Each guide wheel of a rail cart hangs between two of these, under a steel top plate.

- Datum: the wheel's axis, 77.5 mm below the plate's underside.
- An M12 bolt, 18 mm across flats, clamps both cheeks on 16 mm spacers. The inner faces are 43 mm apart.
- The wheel rolls at a radius of 38 mm. If it rides on one flank of its groove, it takes 1,370 N up and 1,370 N sideways at the rail.
- Nuts under the top plate leave 59 mm of width there. The rail's ridge is 32 mm below the axis.
- The part is joined for good to the plate, in wet air.
- 1,200 a year.

Sideways thrust sizes this part; the vertical load alone is small. The clamped bolt makes the two cheeks bend together as a portal, each taking 685 N. Just above the spacer the cheek is 31 mm wide and carries 685 x 33 mm = 23 N m. In 4.76 mm plate that is about 190 MPa, and 20 MPa of direct load comes on top. S235 yields at 235 MPa. With 3.42 mm plate the bending alone would be near 370 MPa.

The blank is laser-cut flat, welded to the top plate and zinc plated with it. It is 42 mm wide at the weld and tapers to a 15 mm radius round the 12.5 mm hole, which still backs the whole bolt head and stays 17 mm above the rail. Being symmetrical, it fits either side.

The part in FreeCAD (millimetres):

```python
"""Fork cheek."""

import math

import FreeCAD as App
import Part
from FreeCAD import Vector

SHEET = 1.9
HEAVY = 3.42
PLATE = 4.76
CLEAR = {3: 3.4, 4: 4.5, 5: 5.5, 6: 6.6, 8: 9, 10: 11, 12: 12.5}  # clearance holes
RAIL_LEG, RAIL_T = 28.575, 4
CLIP_T = 0.76
RAIL_H = (RAIL_LEG + RAIL_T) / math.sqrt(2)
RIDGE_Z = CLIP_T + RAIL_H
GROOVE = 12
GUIDE_D = 88
BEDDING = 0.04  # the weight that presses the wheels on the rails is drawn as an overlap
GUIDE_Z = RIDGE_Z + GUIDE_D / 2 - GROOVE - BEDDING
DECK_Z = 264
TUBE_H = 44.45
EDGE_H = TUBE_H + SHEET
FRAME_BOTTOM = DECK_Z - EDGE_H
BEAM_H = 76.2
FOOT_Z = FRAME_BOTTOM - BEAM_H - PLATE
FORK_W = 42
FORK_TIP = 30
FORK_T = PLATE
FORK_DROP = FOOT_Z - HEAVY - GUIDE_Z


def polar(radius, angle, centre=(0, 0)):
    return (centre[0] + radius * math.cos(math.radians(angle)), centre[1] + radius * math.sin(math.radians(angle)))


top = FORK_W
tip = FORK_TIP
drop = FORK_DROP
hole = CLEAR[12]
t = FORK_T

lean = math.degrees(math.atan2(drop, top / 2) - math.acos(tip / 2 / math.hypot(drop, top / 2)))
x, y = polar(tip / 2, lean)
sides = Part.makePolygon([Vector(x, y, 0), Vector(top / 2, drop, 0), Vector(-top / 2, drop, 0), Vector(-x, y, 0)])
arc = Part.Arc(Vector(-x, y, 0), Vector(0, -tip / 2, 0), Vector(x, y, 0)).toShape()
tab = Part.Face(Part.Wire(sides.Edges + [arc])).extrude(Vector(0, 0, t))
tab = tab.cut(Part.makeCylinder(hole / 2, t + 2, Vector(0, 0, -1)))

result = tab
Part.show(result)
```
